Between the left wheels of a small robot car, a trim piece has to close the gap under the body. It is put into the upturned body first, and the chassis follows. From the car's middle (x forward, y left, z from the floor), the body's rim is at z 27 and the inner face of its flank at y 39.4, leaning in 2°; the outer face is at y 41. Two 1 mm ribs cross the space at x 20 and x -9. Over the board their feet stand at z 29.4 and reach in to y 26 and 25.

The board lies at z 26.5 to 28.1 with its edge at y 33, set back to y 27 from x -20 to 37.2. A radio module fills x -4.9 to 13.1 of that recess. Tyres begin at x ±28, arches at ±25.2, out to y 50.4. Expect glancing knocks below 23 N, 20,000 pieces a year, and tools without slides.

The sill has to hold in the body before the board arrives, so it carries a hollow plug that presses between the two ribs. Four small crush ribs on the plug's ends and two against the flank stand 0.1 mm into what they grip; the rest of the plug has play, so moulding tolerances don't decide the fit.

Three lips, 1.3 mm thick, lap 2 mm over the board. Two stand either side of the radio module, directly under the body's ribs, which pinch them on the board when the body is screwed down. The third laps the full-width edge at the rear. A web 1.2 mm thick under each pinched lip stiffens it and stops on the board's edge.

Smoked polycarbonate takes the knocks, and injection moulding gives all this in one piece from a plain tool. The trim stands 1.9 mm outside the flank. Its ears follow the arches outward and end 1.5 mm from the tyres.

The part in CadQuery (millimetres):

```python
"""Left sill."""

from math import radians, tan
import cadquery as cq

DRAFT, RIB_DRAFT, ROOT_R = 2, 0.5, 0.5
CRUSH, CRUSH_R, BORE_PLAY = 0.1, 0.3, 0.05  # the ribs of a press fit stand so far into what they grip, in a bore with play
WHEELBASE = 99
TYRE_D = 43
AXLE_X, AXLE_Z = WHEELBASE / 2, TYRE_D / 2
MOTOR_H = 10
BOARD_T, BOARD_Y, BOARD_FRONT, BOARD_REAR = 1.6, 33, 80.3, -79.1
BOARD_Z = AXLE_Z + MOTOR_H / 2
BOARD_TOP = BOARD_Z + BOARD_T
BOARD_FRONT_CUT = [(BOARD_FRONT, 17.5), (69, BOARD_Y)]
BOARD_REAR_CUT = [(-68, BOARD_Y), (BOARD_REAR, 22)]
NOTCH_Y = 27
NOTCH_REAR = -20
WALL = 1.6
RIM_Z = 27
BODY_Y = 41
ARCH_FOOT = 24.3
RIB = 1
SILL_RIBS = (20, -9)  # x of the front and the rear one
TRIM_OUT, TRIM_Z, TRIM_CREASE_Z, TRIM_BEVEL, TRIM_GAP = 1.9, 17.4, 25, 40, 0.35
TRIM_EAR_Y = 50.7
TRIM_EAR_Z = 23.6
TRIM_EAR_X = 23
LIP_T = 1.3
LIP_LAP = 2
PLUG_Z = 33
PLUG_WALL = 1.2
PLUG_LEAD_IN = 0.5
LIP_TOP, SILL_X = BOARD_TOP + LIP_T, AXLE_X - TRIM_EAR_X
SILL_LIPS = [(-SILL_X, NOTCH_REAR - 0.5, BOARD_Y), (-10.5, -6, NOTCH_Y), (15, 21.5, NOTCH_Y)]  # from x, to x, and the edge that each laps


def slope(degrees):
    return tan(radians(degrees))


def both_sides(half):
    """A whole outline from the corners of its left half, listed from the front."""
    return half + [(x, -y) for x, y in reversed(half)]


def drawn_in(corners, by):
    """The corners of an outline whose sides are all moved inward by so much."""
    points = [cq.Vector(*c) for c in corners]
    sides = list(zip(points, points[1:] + points[:1]))
    turn = 1 if sum(a.cross(b).z for a, b in sides) > 0 else -1
    inward = [cq.Vector(0, 0, turn).cross(b - a).normalized() for a, b in sides]
    moved = [p + (m + n) * (by / (1 + m.dot(n))) for p, m, n in zip(points, inward[-1:] + inward, inward)]
    return [(p.x, p.y) for p in moved][::turn]


def prism(corners, z0, z1, draft=0.0, inset=0.0):
    """An outline at z0, drawn in by inset, which leans in by the draft toward z1."""
    return (
        cq.Workplane("XY", origin=(0, 0, z0))
        .polyline(drawn_in(corners, inset)).close()
        .workplane(offset=z1 - z0)
        .polyline(drawn_in(corners, inset + abs(z1 - z0) * slope(draft))).close()
        .loft(ruled=True)
    )


BOARD_BLANK = both_sides(BOARD_FRONT_CUT + BOARD_REAR_CUT)

x, y, wall = AXLE_X - ARCH_FOOT - TRIM_OUT, BODY_Y + TRIM_OUT, BODY_Y - WALL
outline = [(AXLE_X, 0), (AXLE_X, 60), (x, 60), (x, y), (-x, y), (-x, 60), (-AXLE_X, 60), (-AXLE_X, 0)]
edge, stop = BOARD_Y + TRIM_GAP + 0.05, NOTCH_Y
lips = [corner for x0, x1, v in SILL_LIPS for corner in ((x0, edge), (x0, v - LIP_LAP), (x1, v - LIP_LAP), (x1, edge))]
keep = [(SILL_X, edge), (SILL_X, TRIM_EAR_Y), (-SILL_X, TRIM_EAR_Y), *lips[1:]]
front, rear = SILL_RIBS

# A bevelled plate under the shell's rim, with a hollow skirt
inside = (
    prism(outline, TRIM_CREASE_Z, TRIM_Z - 1, -RIB_DRAFT, WALL + 0.1)
    .intersect(prism(both_sides([(100, TRIM_EAR_Y - WALL), (-100, TRIM_EAR_Y - WALL)]), TRIM_CREASE_Z, TRIM_Z - 1, -DRAFT))
    .faces(">Z").edges().fillet(ROOT_R)
)
part = (
    prism(outline, TRIM_CREASE_Z, RIM_Z, TRIM_BEVEL)
    .union(prism(outline, TRIM_CREASE_Z, TRIM_Z, DRAFT))
    .cut(inside)
)

# The skirt rises to the ears
run, rise = TRIM_EAR_Y - y, TRIM_EAR_Z - TRIM_Z
below = (
    cq.Workplane("YZ")
    .polyline([(y - run, TRIM_Z - rise), (y + 3 * run, TRIM_Z - rise), (y + 3 * run, TRIM_Z + 3 * rise)]).close()
    .extrude(100, both=True)
)
part = part.cut(below)

# A lip over the board, with room for the board's edge under it
part = (
    part.union(prism(BOARD_BLANK, RIM_Z, LIP_TOP, DRAFT, -TRIM_GAP - LIP_T))
    .cut(prism(BOARD_BLANK, BOARD_TOP, TRIM_CREASE_Z - 1, -3, -TRIM_GAP))
    .cut(prism(BOARD_BLANK, BOARD_TOP, PLUG_Z, -DRAFT, BOARD_Y - NOTCH_Y + 2 * LIP_LAP))
    .intersect(prism(keep, TRIM_CREASE_Z, PLUG_Z, 1).union(prism(keep, TRIM_CREASE_Z, TRIM_Z - 1, 1)))
)

# A plug that goes up into a pocket of the shell, with its lead-in
plug = (rear + RIB / 2 + BORE_PLAY, front - RIB / 2 - BORE_PLAY, edge + 0.3, wall - 0.3)
corners = [(plug[i], plug[j]) for i, j in ((0, 2), (1, 2), (1, 3), (0, 3))]
part = part.union(prism(corners, RIM_Z, PLUG_Z, RIB_DRAFT).faces(">Z").edges().chamfer(PLUG_LEAD_IN))

# Two crush ribs on each end of the plug grip between the shell's ribs, and two bear on its wall
crest, top = CRUSH_R - CRUSH, PLUG_Z - PLUG_LEAD_IN
ribs = [(u, v) for u in (rear + RIB / 2 + crest, front - RIB / 2 - crest) for v in (plug[2] + 1, plug[3] - 2)]
ribs += [(u, wall - (top - 0.6 - RIM_Z) * slope(DRAFT) - crest) for u in (rear + 3, front - 3)]
crush_rib = (
    cq.Workplane("XZ")
    .polyline([(0, 0), (0.1, 0), (CRUSH_R, -0.6), (CRUSH_R, RIM_Z - top), (0, RIM_Z - top)]).close()
    .revolve(360, (0, 0, 0), (0, 1, 0))
)
for u, v in ribs:
    part = part.union(crush_rib.translate((u, v, top)))

# Under each of the shell's ribs, a web stiffens the lip and stops on the board's edge
web = [(stop, BOARD_TOP), (stop, BOARD_Z), (stop + 0.6, BOARD_Z - 1), (edge + 0.5, BOARD_Z - 1), (edge + 0.5, BOARD_TOP)]
for u in (front, rear):
    part = part.union(cq.Workplane("YZ", origin=(u, 0, 0)).polyline(web).close().extrude(PLUG_WALL / 2, both=True))

part = part.cut(prism(corners, TRIM_CREASE_Z, PLUG_Z - PLUG_WALL, RIB_DRAFT, PLUG_WALL))

result = part
```
